A rain sampler feels the first drops on a heated circuit board. This part holds the board up to the weather and keeps the underside dry.

Datum: the middle of the mounting plate's top face.

- The board is 42 × 76 × 1.6 mm, bedded in silicone. It must shed water, so give it at least 10° of slope. Its parts and plugs need the middle 30 × 44 mm free beneath.
- The plate is 64 × 80 mm. Two 3.5 mm tapping screws come up through it at ±31 mm along its long side, and reach 11 mm above it.
- A 16 mm tube ends at the plate's middle and brings the cable.
- A 3 mm sponge gasket on the plate must be squeezed to 2 mm, no more.
- An air-temperature probe sits in one short end. Its stem, 5 mm across and 12 mm long, goes in; its cap, 10 mm across, stands 9 mm out.
- The board is held at 50 °C; sun and frost, IP65.
- 100 a year; no tool over €1,500.

At 100 a year a mould is beyond the tool limit, so the housing is printed in black PA12 powder. Printing needs no draft and allows thick and thin sections side by side.

It is a small pitched roof on a 58 × 76 mm base. The long slope is 42 mm at 15°, the board's own width, so water runs off without meeting a ledge. The short slope falls away behind the ridge.

The inside is open from below, 52 × 48 mm, and continues up through the long slope under the board. The board closes that opening and rests on 14 mm of solid material at each end.

Those solid ends also take the screws, in 2.8 mm holes. Round each hole a boss stands 2 mm below the base. It meets the plate and stops the gasket at 2 mm however hard the screw is driven.

A 5.2 mm hole through one end takes the air probe.

The model, in CadQuery:

```python
"""Grid housing. A pitched roof; the grid board lies on the long slope and sheds its water.

The origin is the middle of the housing's base, 2 mm above the plate's top face.
"""

import math

import cadquery as cq

UP = (True, True, False)

GRID_BOX_X, GRID_BOX_Y, GRID_BOX_HEIGHT, GRID_TILT, GRID_WIDTH = 58, 76, 15, 15, 42
GRID_ROOM_Y, GRID_WALL, GRID_SCREW_Y = 48, 3, 31
GRID_BOSS_D = 8
GRID_BOSS = 2
PROBE_X, PROBE_Z, PROBE_D = 4, 13, 5
GRID_EAVE = (-GRID_BOX_X / 2, GRID_BOX_HEIGHT)
GRID_RIDGE = (
    GRID_EAVE[0] + GRID_WIDTH * math.cos(math.radians(GRID_TILT)),
    GRID_EAVE[1] + GRID_WIDTH * math.sin(math.radians(GRID_TILT)),
)

half = GRID_BOX_X / 2
housing = (
    cq.Workplane("XZ")
    .polyline([(-half, 0), (half, 0), (half, GRID_BOX_HEIGHT), GRID_RIDGE, GRID_EAVE])
    .close()
    .extrude(GRID_BOX_Y / 2, both=True)
)
housing = housing.cut(
    cq.Workplane("XY").box(GRID_BOX_X - 2 * GRID_WALL, GRID_ROOM_Y, GRID_BOX_HEIGHT - GRID_WALL, centered=UP)
)
# room for the parts under the board
housing = housing.cut(
    cq.Workplane("XY", origin=((GRID_EAVE[0] + GRID_RIDGE[0]) / 2, 0, 0))
    .box(GRID_RIDGE[0] + half - 2 * GRID_WALL, GRID_ROOM_Y, GRID_RIDGE[1], centered=UP)
)
# bosses for tapping screws, which set the gasket's squeeze
housing = housing.union(
    cq.Workplane("XY").rarray(1, 2 * GRID_SCREW_Y, 1, 2).circle(GRID_BOSS_D / 2).extrude(-GRID_BOSS)
)
housing = housing.cut(
    cq.Workplane("XY", origin=(0, 0, -GRID_BOSS))
    .rarray(1, 2 * GRID_SCREW_Y, 1, 2)
    .circle(2.8 / 2)
    .extrude(13)
)
housing = housing.cut(
    cq.Workplane("XZ", origin=(PROBE_X, -GRID_BOX_Y / 2, PROBE_Z))
    .circle(PROBE_D / 2 + 0.1)
    .extrude(-GRID_BOX_Y / 2)
)

result = housing
```
